Front half of a handheld toy transmitter's case. Datum: seam z 0, centreline x 0, y upward; it stands at y 1.3.

- Rear half: 2.2 mm screws at (±40, 28), (±27, 126).
- Control board, front face z 5.6: 2.2 mm screws at (±21, 67), (±54, 65), (±27, 113), (±57, 115); 2.5 mm locating holes, one slotted, at (±44.4, 112).
- Stick bezels: seats at (±44.4, 90.4, 27); 35.1 mm spigots, four 2 mm pegs on the diagonals at 20.6 mm radius.
- Trim keys, 14.4 x 4 mm: (±19.3, 82), leaning outward 9° from upright; (±37, 64.9), rising outward at 7°; 2 mm pins at z 23.1.
- Slider, 10 x 20 mm: y 69 to 73.
- Top edge: 11 mm antenna neck, 10 mm buttons at x ±49.3.
- Glued on: panel y 12–51.5; lens y 95–119, 3.6 mm light pipe at y 107; nameplate 20 x 8.5 mm at y 129.7.

It must survive 1 m drops. Yearly: 100,000.

Everything the thumbs touch comes through this face, so the shell positions it all. It is ABS, moulded with a 2.1 mm wall for the most part and parted at the seam. The shoulders are dropped by 1 mm outside, which alone would leave 1.1 mm, with (1.1/2.1)² = 27% of that wall's bending strength, at corners that a 1 m drop can strike. They are therefore thickened inward to 1.8 mm, for (1.8/2.1)² = 73%, which still clears the buttons' flanges. The rear half's shoulders are dropped alike, so its designer is asked for the same 1.8 mm. The core rises through the stick, key and slider openings, which need no side slides. The raised spine and panel frame are cored from behind to avoid thick sections. A flat core, low enough for the lens seat, would leave the spine 4 mm thick along its ridge, to cool slowly and perhaps sink. So the core rises to 2.1 mm under the spine's roof, except within 2 mm of the lens seat. The outer flanks of the stick pods would be 3.6 mm; pockets 1.5 mm deep beside their finger grooves bring them to 2.1 mm, with gaps in the lip to let the core out. Behind the grooves such pockets would leave only 1.4 mm, so the flanks stay 2.9 mm there. The pods' outer corners, round the board's posts, stay 3.6 mm. Both may still sink a little.

Eight posts carry the board and four take the case screws. The upper two case posts lie partly under the dropped shoulders. Ended 0.8 mm below the shell's main surface, like the others, they would break through in a sliver about 0.2 mm proud, so they end 1.4 mm below it. Two 2.4 mm pilot pins reach 8.6 mm behind the board's front face, so they guide the board before the slider meets its slot.

Each key has 0.4 mm clearance all round. Its pins lie in saddles that open towards the board, so keys simply drop in during assembly.

The 35.4 mm bores centre the bezels. The peg holes are a loose 2.4 mm, because they only set the angle. A 1.5 mm lip lines up the rear half. The antenna neck and buttons lie in half-round openings, closed by the other shell.

The part in CadQuery (millimetres):

```python
"""Front shell."""

import math
import cadquery as cq

SIDES = (1, -1)
SHELL_RIM = [(0, 3), (20, 3), (38, 3.4), (49, 4.6), (55, 9), (58, 16), (62.5, 31), (66, 48), (68.6, 66), (70.3, 85), (70.7, 104), (70.7, 120),
             (69.3, 129), (63, 134), (50, 136.3), (34, 137.8), (17, 138.6), (0, 138.8)]
SHELL_FLAT = [(0, 15), (16, 15), (30, 15.4), (37, 16.5), (40, 19.5), (41.3, 24), (43.5, 35), (46, 50), (48.5, 66), (50.5, 85), (51.5, 102), (51.5, 113),
              (50.5, 119), (47, 122), (40, 123.5), (28, 124.5), (14, 125), (0, 125)]
SHELL_ROUNDING = [(0, 0), (0.025, 0.22), (0.07, 0.44), (0.16, 0.64), (0.3, 0.8), (0.5, 0.915), (0.74, 0.977), (1, 1)]  # share of the way in, and up
SHELL_PATCHES = (0, 2, 5, 8, 11, 14, 17)  # the rim's points at which one patch of the skin ends
FRONT_H = 25
REAR_SLOPE = 0.3
SHELL_WALL = 2.1
LIP_H, LIP_END = 1.5, 118
POD = ((10, 62), (42, 58), (60, 65), (80, 68), (80, 116), (45, 117.5), (22, 115.5), (15, 98), (11.5, 80))
POD_POCKET = [(12.5, 64), (41, 60.5), (46, 62.5), (46, 112), (23.5, 112), (17.3, 97.3), (13.8, 80)]
POD_RISE, POD_POCKET_Z = 1.5, 23.8
SHOULDER = [(28, 125), (60, 121), (80, 120), (80, 150), (25, 150)]
SHOULDER_DROP, SHOULDER_WALL = 1, 1.8  # thickened inward, for drops on a corner
SPINE = [(0, 83), (13.6, 96), (19.8, 139.3), (11, 142.6)]
SPINE_TOP, SPINE_RIDGE_Z, SPINE_ROOF = 141.2, 28.6, 7
GRIP_GROOVES = [(22, 45.5), (30.3, 47), (38.5, 48), (46.8, 49), (55, 50)]  # y, inner end
SIDE_GROOVES = [(y, 68.2) for y in (76, 84.5, 93, 101.5, 110)]
FLANK_POCKETS = [(70.7, 6), *[(y + 4.25, 4.1) for y, _ in SIDE_GROOVES[:-1]], (113.8, 3)]  # y and width; they core the pods' flanks beside the grooves
GRIP_GROOVE_W, GRIP_GROOVE_DEPTH = 3.6, 0.7
FOOT_X, FOOT_W, FOOT_Y = 30, 9, 1.3
PANEL_FRAME = [(0, 9), (41.5, 10.5), (43, 56), (0, 50)]
PANEL = [(0, 12), (37.5, 13.3), (38.5, 51.5), (0, 45.5)]
PANEL_FRAME_Z, PANEL_SEAT_Z = 26.8, 25.6
PANEL_GATE, GATE_POCKET_D, GATE_POCKET_DEPTH = (0, 30), 5, 0.6  # the gate on the panel's back lies over a pocket in its seat
SHIELD = [(0, 95), (7.3, 102), (9.8, 119)]
SHIELD_SEAT_Z = 26
LAMP_Y = 107
LIGHT_PIPE_D = 3.6
NAMEPLATE, NAMEPLATE_Y, NAMEPLATE_SEAT_Z = (20, 8.5, 0.5), 129.7, 28.6
STICK_X = 44.4
STICK_Y = 90.4
COLLAR_D, COLLAR_BORE, COLLAR_Z = 41.5, 35.4, 27
LUG_R = 20.6
LUG_D = 5
LUG_PEG_L, LUG_PEG_HOLE = 2, 2.4  # the spigot centres a bezel; its pegs only clock it, and lie in glue
KEYS = [(19.3, 82, 81), (-19.3, 82, 99), (37, 64.9, 7), (-37, 64.9, -7)]  # x, y, turn: two-way trims for pitch, throttle, roll and yaw
KEY = (14.4, 4)
KEY_GAP = 0.4
KEY_PIVOT_Z, KEY_PIN_D, KEY_PIN_L = POD_POCKET_Z - 0.7, 2, 9  # a key rocks on two pins, in saddles behind the face
SLIDER, SLIDER_Y, SLIDER_TRAVEL = (10, 20), 69, 4
BUTTON_X = 49.3
BUTTON_D = 10
ANTENNA = [(7.5, 137.3), (7.5, 138.65), (5.5, 138.8), (5.5, 141.3), (6.3, 141.35), (6.5, 141.9), (10, 142), (10.4, 142.4), (10.2, 143.8), (6.6, 146), (5.7, 146.4), (5.7, 147),
           (6.2, 147.4), (6.1, 157.5), (4.9, 161.5), (4.5, 174.2), (4, 174.8), (4, 175.2), (4.45, 175.8), (4.45, 177.2), (4, 177.8), (4, 178.2), (4.4, 178.8), (4.3, 184)]
MAIN_BOARD_Z, MAIN_BOARD_T = 4, 1.6
MAIN_BOARD_TOP = MAIN_BOARD_Z + MAIN_BOARD_T
MAIN_SCREWS = [(s * x, y) for x, y in ((21, 67), (54, 65), (27, 113), (57, 115)) for s in SIDES]
MAIN_PILOTS = [(STICK_X, 112, 0), (-STICK_X, 112, 0.6)]  # x, y and play across: two pins find the board before the slider meets its slot
MAIN_PILOT_D, MAIN_PILOT_L = 2.4, 8.6
SHELL_SCREWS = [(s * x, y) for x, y in ((40, 28), (27, 126)) for s in SIDES]
TX_PILOT = 1.75
TX_BOSS_D = 4.4


def whole(half):
    """Both sides of an outline that is given for x >= 0."""
    return [*half, *[(-x, y) for x, y in reversed(half) if x]]


def paired(solids):
    return [*solids, *[solid.mirror("YZ") for solid in solids]]


def group(shapes):
    """A workplane that holds all the shapes."""
    return cq.Workplane().newObject(shapes)


def post(x, y, z0, z1, d0, d1):
    return cq.Solid.makeCone(d0 / 2, d1 / 2, z1 - z0, cq.Vector(x, y, z0))


def mitred(points, grow):
    """The corners of a counterclockwise outline, grown all round."""
    corners = [cq.Vector(*p) for p in points]
    normals = [(b - a).normalized().cross(cq.Vector(0, 0, 1)) for a, b in zip(corners, corners[1:] + corners[:1])]
    return [p + (normals[k - 1] + n) * (grow / (1 + normals[k - 1].dot(n))) for k, (p, n) in enumerate(zip(corners, normals))]


def outline(points, radius=0, grow=0):
    """A face from its corners, grown all round and with the corners rounded."""
    face = cq.Face.makeFromWires(cq.Wire.makePolygon(mitred(points, grow), close=True))
    return face.fillet2D(radius, face.Vertices()) if radius else face


def rectangle(width, height, x=0, y=0, radius=0):
    w, h = width / 2, height / 2
    return outline([(x - w, y - h), (x + w, y - h), (x + w, y + h), (x - w, y + h)], radius)


def drafted(face, z0, z1, draft=1.0):
    """The face at z0, drawn out to z1 and narrowing on the way."""
    if z1 < z0:
        return drafted(face, -z0, -z1, draft).mirror("XY")
    return cq.Solid.extrudeLinear(face.moved(cq.Location((0, 0, z0))), cq.Vector(0, 0, z1 - z0), draft)


def stepped(points, levels):
    """An outline that moves in or out from level to level; levels: (z, grown by)."""
    return cq.Solid.makeLoft([cq.Wire.makePolygon([p + cq.Vector(0, 0, z) for p in mitred(points, grow)], close=True) for z, grow in levels], True)


def turned(points):
    """A solid of revolution about z from (radius, z) corners."""
    return cq.Workplane("XZ").polyline(points).close().revolve(360, (0, 0, 0), (0, 1, 0)).val()


def wedge(*levels):
    """A block through two or more rectangles (x0, x1, y0, y1, z)."""
    return cq.Solid.makeLoft([cq.Wire.makePolygon([cq.Vector(a, c, z), cq.Vector(b, c, z), cq.Vector(b, d, z), cq.Vector(a, d, z)], close=True)
                              for a, b, c, d, z in levels], True)


def rim_points(grow):
    rim = [cq.Vector(*p) for p in whole(SHELL_RIM)]
    return [p + (rim[(k + 1) % len(rim)] - rim[k - 1]).normalized().cross(cq.Vector(0, 0, 1)) * grow for k, p in enumerate(rim)]


def ring(points):
    """A closed smooth curve, paced like the rim so that all levels of a shell line up."""
    rim = rim_points(0)
    pace = [0.0]
    for a, b in zip(rim, rim[1:] + rim[:1]):
        pace.append(pace[-1] + (b - a).Length ** 0.7)
    ways = [(points[(k + 1) % len(points)] - points[k - 1]) * (1 / (pace[k + 1] - (pace[k - 1] if k else pace[-2] - pace[-1]))) for k in range(len(points))]
    breaks = [*SHELL_PATCHES, *[len(points) - k for k in SHELL_PATCHES[-2::-1]]]
    points, ways = points + points[:1], ways + ways[:1]
    return cq.Wire.assembleEdges([cq.Edge.makeSpline(points[a:b + 1], tangents=[ways[a], ways[b]], parameters=pace[a:b + 1], scale=False)
                                  for a, b in zip(breaks, breaks[1:])])


def rake(slope, y, z):
    """How far a shell's lower end has drawn back at z from the seam."""
    return slope * z * max(0, 1 - y / 45)


def seam_step(grow, depth):
    """What lies inside the rim, to a depth behind the seam; along the foot it leans with the rear shell's wall."""
    return cq.Solid.makeLoft([ring([p + cq.Vector(0, rake(REAR_SLOPE, y, z), z) for p, (_, y) in zip(rim_points(grow), whole(SHELL_RIM))])
                              for z in (0, depth)], True)


def shell_body(grow=0):
    """The rounded form of the shell, grown or shrunk all round."""
    levels = []
    for way_in, way_up in SHELL_ROUNDING:
        z = way_up * (FRONT_H + grow)
        levels.append(ring([p + (cq.Vector(*q) - p) * way_in + cq.Vector(0, 0, z) for p, q in zip(rim_points(grow), whole(SHELL_FLAT))]))
    return cq.Solid.makeLoft(levels)


def groove_tool(y, x):
    """A finger groove's outline from x outward, widening away from the seam."""
    return drafted(outline([(x - 0.3, y - GRIP_GROOVE_W / 2), (80, y - GRIP_GROOVE_W / 2), (80, y + GRIP_GROOVE_W / 2), (x - 0.3, y + GRIP_GROOVE_W / 2)], 1.7, 0.3), 34, 2.6)


def groove_cuts(grooves, grow):
    """Finger grooves down to a shell grown by so much."""
    return cq.Workplane(obj=cq.Compound.makeCompound([groove_tool(y, x) for y, x in grooves])).cut(shell_body(grow))


def spine(ridge, inset=0):
    """The raised keel that carries the antenna, the nameplate and the shield."""
    top, tip = SPINE_TOP - inset, SPINE[0][1]
    fall = 25 * math.tan(math.radians(SPINE_ROOF))
    roof = (
        cq.Workplane("XZ")
        .polyline([(-25, -1), (25, -1), (25, ridge - fall - 0.05), (0, ridge - 0.05), (-25, ridge - fall - 0.05)]).close()
        .extrude(-150)
    )
    return (
        cq.Workplane("YZ", origin=(-25, 0, 0))
        .polyline([(tip, 0), (top, 0), (top - 1.2, ridge), (tip + 12, ridge), (tip, ridge - 4.6)]).close()
        .extrude(50)
        .edges("|X").edges(">Z").edges(">Y").fillet(6 - inset)
        .intersect(stepped(whole(SPINE), [(-0.1, -inset), (ridge - 5, -inset - 1.2), (ridge + 1, -inset - (1.6 if inset else 3.4))]))
        .intersect(roof)
    )


def shell_skin():
    """The outside: stick pods that wrap round the flanks, dropped shoulders and finger grooves."""
    pod = (
        cq.Workplane(obj=shell_body(POD_RISE))
        .intersect(stepped(POD, [(0, 0.9), (FRONT_H - 0.6, 0.4), (FRONT_H + 2, -1.8)]))
        .cut(groove_cuts(SIDE_GROOVES, POD_RISE - GRIP_GROOVE_DEPTH))
    )
    shoulder = cq.Workplane(obj=drafted(outline(SHOULDER, 2), FRONT_H + 2, -1)).cut(shell_body(-SHOULDER_DROP))
    hollows = [*shoulder.solids().vals(), *groove_cuts(GRIP_GROOVES, -GRIP_GROOVE_DEPTH).solids().vals()]
    return cq.Workplane(obj=shell_body()).cut(group(paired(hollows))).union(group(paired(pod.solids().vals())))


def seam_openings():
    """Half of each lies in either shell: the antenna's neck and the shoulder buttons."""
    along_y = lambda x, y, r, h: cq.Workplane(cq.Plane((x, y, 0), (0, 0, -1), (0, 1, 0))).circle(r).extrude(h).val()
    return [along_y(0, 135, ANTENNA[2][0] + 0.1, 10), *[along_y(s * BUTTON_X, 130, BUTTON_D / 2 + 0.35, 10) for s in SIDES]]


def pilot_hole(x, y, z):
    return turned([(0, 0), (TX_PILOT / 2 + 0.3, 0), (TX_PILOT / 2, 0.3), (TX_PILOT / 2 - 0.13, 19 - z), (0, 19 - z)]).moved(cq.Location((x, y, z)))


def lug_places(side):
    return [(side * STICK_X + LUG_R * math.cos(a), STICK_Y + LUG_R * math.sin(a)) for a in map(math.radians, (45, 135, 225, 315))]


def key_place(x, y, turn):
    return cq.Location((x, y, 0), (0, 0, 1), turn)


def key_outline(x, y, turn, grow=0):
    return rectangle(KEY[0] + 2 * grow, KEY[1] + 2 * grow, radius=0.5 + grow / 2).moved(key_place(x, y, turn))


def key_saddles():
    """Two lugs behind the face, for the pins of a trim key."""
    inner, outer = KEY[1] / 2 + 1.2, KEY_PIN_L / 2
    lug = wedge((-2.7, 2.7, inner + 0.05, outer, KEY_PIVOT_Z - 2.4), (-2.8, 2.8, inner, outer + 0.1, POD_POCKET_Z + 0.3))
    return [lug, lug.mirror("XZ")]


def saddle_notch():
    """Open toward the board, and flared so that the key drops in."""
    r, z = KEY_PIN_D / 2 + 0.1, KEY_PIVOT_Z
    return (
        cq.Workplane("XZ", origin=(0, KEY_PIN_L, 0))
        .moveTo(r, z + 0.1)
        .threePointArc((0, z + r), (-r, z + 0.1))
        .lineTo(-r - 0.03, z - 1.6)
        .lineTo(-r - 0.6, z - 2.5)
        .lineTo(r + 0.6, z - 2.5)
        .lineTo(r + 0.03, z - 1.6)
        .close()
        .extrude(2 * KEY_PIN_L)
        .intersect(drafted(rectangle(8, KEY_PIN_L + 0.6), z - 2.5, z + 2))
        .val()
    )


def board_pilot(x, y):
    r, tip = MAIN_PILOT_D / 2, MAIN_BOARD_TOP - MAIN_PILOT_L
    return turned([(0, tip), (0.5, tip), (r - 0.08, tip + 1.2), (r, MAIN_BOARD_TOP + 0.3), (r + 0.4, MAIN_BOARD_TOP + 1), (r + 0.65, FRONT_H - 0.9),
                   (0, FRONT_H - 0.9)]).moved(cq.Location((x, y, 0)))


def slider_slot(grow=0):
    return rectangle(SLIDER[0] + 0.7 + 2 * grow, SLIDER[1] + SLIDER_TRAVEL + 1 + 2 * grow, 0, SLIDER_Y + SLIDER_TRAVEL / 2, 2.7 + grow)


def make_front_shell():
    plate = lambda grow: rectangle(NAMEPLATE[0] + 2 * grow, NAMEPLATE[1] + 2 * grow, 0, NAMEPLATE_Y)
    bosses = [(x, y, MAIN_BOARD_TOP) for x, y in MAIN_SCREWS] + [(x, y, 0) for x, y in SHELL_SCREWS]
    # the upper case posts, last in the list, end lower than the rest, under the dropped shoulders
    posts = []
    for places, sunk in ((bosses[:-2], 0.8), (bosses[-2:], SHOULDER_DROP + 0.4)):
        blanks = cq.Compound.makeCompound([post(x, y, z, FRONT_H - 0.9, TX_BOSS_D, TX_BOSS_D + 0.5) for x, y, z in places if x > 0])
        posts += cq.Workplane(obj=blanks).intersect(shell_body(-sunk)).solids().vals()
    shoulder = drafted(outline(SHOULDER, 2, 1.5), FRONT_H + 2, -1)  # reaches past the step outside, so that the wall is not thin there
    keel_core = spine(SPINE_RIDGE_Z - SHELL_WALL, SHELL_WALL).cut(drafted(outline(whole(SHIELD), 0.5, 2.25), 30, SHIELD_SEAT_Z - 1.5))  # stays low round the lens seat
    slots = [drafted(rectangle(20, w, 74, y), -2, FRONT_H) for y, w in FLANK_POCKETS]
    flanks = cq.Workplane(obj=cq.Compound.makeCompound(slots)).intersect(shell_body(POD_RISE - SHELL_WALL))
    lip = (
        cq.Workplane(obj=seam_step(-1.05, LIP_H).mirror("XY"))
        .cut(cq.Solid.extrudeLinear(cq.Face.makeFromWires(ring(rim_points(-2))), cq.Vector(0, 0, -LIP_H)))
        .intersect(cq.Workplane().box(160, LIP_END, 10, centered=(True, False, True)))
        .cut(group(paired(slots)))  # gaps let the flanks' core out
    )
    left, right = FOOT_X - FOOT_W / 2, FOOT_X + FOOT_W / 2
    keys = [key_place(*key) for key in KEYS]

    shell = (
        shell_skin()
        .union(group([*spine(SPINE_RIDGE_Z).solids().vals(), drafted(plate(1.6), 23, NAMEPLATE_SEAT_Z + 0.5, 4),
                      drafted(outline(whole(PANEL_FRAME), 3, 1.4), 12, PANEL_FRAME_Z, 7)]))
        .union(group(paired([post(STICK_X, STICK_Y, 16, COLLAR_Z, COLLAR_D + 2.4, COLLAR_D - 1.2),
                             *[post(x, y, 18, COLLAR_Z, LUG_D + 0.6, LUG_D - 0.2) for x, y in lug_places(1)],
                             wedge((left, right, FOOT_Y, 4.5, 0), (left + 0.2, right - 0.2, FOOT_Y + 0.2, 4.5, 6))])))
    )

    # hollowed, less deeply under the dropped shoulders, and cored behind what stands proud
    shell = (
        shell
        .cut(shell_body(-SHOULDER_DROP - SHOULDER_WALL))
        .cut(cq.Workplane(obj=shell_body(-SHELL_WALL)).cut(group(paired([shoulder]))))
        .cut(group([*keel_core.solids().vals(), drafted(plate(-0.6), 20, NAMEPLATE_SEAT_Z - SHELL_WALL),
                    drafted(outline(whole(PANEL_FRAME), 2, -2.2), 10, PANEL_SEAT_Z - 1.8, 2),
                    *paired([drafted(outline(POD_POCKET, 1), 20, POD_POCKET_Z), *flanks.solids().vals()]),
                    *[drafted(key_outline(*key, 1.5), 20, POD_POCKET_Z) for key in KEYS]]))
        .union(group([*paired(posts), *lip.solids().vals(), *[board_pilot(x, y) for x, y, _ in MAIN_PILOTS]]))
        .union(group([lug.moved(key) for key in keys for lug in key_saddles()]))
        .cut(group([saddle_notch().moved(key) for key in keys]))
        .cut(group([pilot_hole(*boss) for boss in bosses]))
    )

    # seats and openings
    lead_ins = [(slider_slot(0.7), FRONT_H - SHELL_WALL), *[(key_outline(*key, KEY_GAP + 0.5), POD_POCKET_Z) for key in KEYS]]
    return (
        shell
        .cut(group([drafted(outline(whole(PANEL), 2.6, 0.15), PANEL_SEAT_Z, 30, 0), drafted(outline(whole(SHIELD), 0.5, 0.15), SHIELD_SEAT_Z, 30, 0),
                    drafted(plate(0.15), NAMEPLATE_SEAT_Z, 30, 0),
                    post(*PANEL_GATE, PANEL_SEAT_Z - GATE_POCKET_DEPTH, PANEL_SEAT_Z, GATE_POCKET_D, GATE_POCKET_D + 2)]))
        .cut(group([*[drafted(face, 15, 30, 0) for face in (slider_slot(), *[key_outline(*key, KEY_GAP) for key in KEYS])],
                    cq.Solid.makeCylinder(LIGHT_PIPE_D / 2 + 0.1, 15, cq.Vector(0, LAMP_Y, 15))]))
        .cut(group([drafted(mouth, z - 0.1, z + 1.3, 30) for mouth, z in lead_ins]))
        .cut(group([*paired([post(STICK_X, STICK_Y, 12, COLLAR_Z, COLLAR_BORE + 1.2, COLLAR_BORE)]), *seam_openings()]))
        .copyWorkplane(cq.Workplane(origin=(0, 0, COLLAR_Z)))
        .pushPoints([place for s in SIDES for place in lug_places(s)])
        .cskHole(LUG_PEG_HOLE, LUG_PEG_HOLE + 0.5, 82, LUG_PEG_L + 0.2)
    )


result = make_front_shell()
```
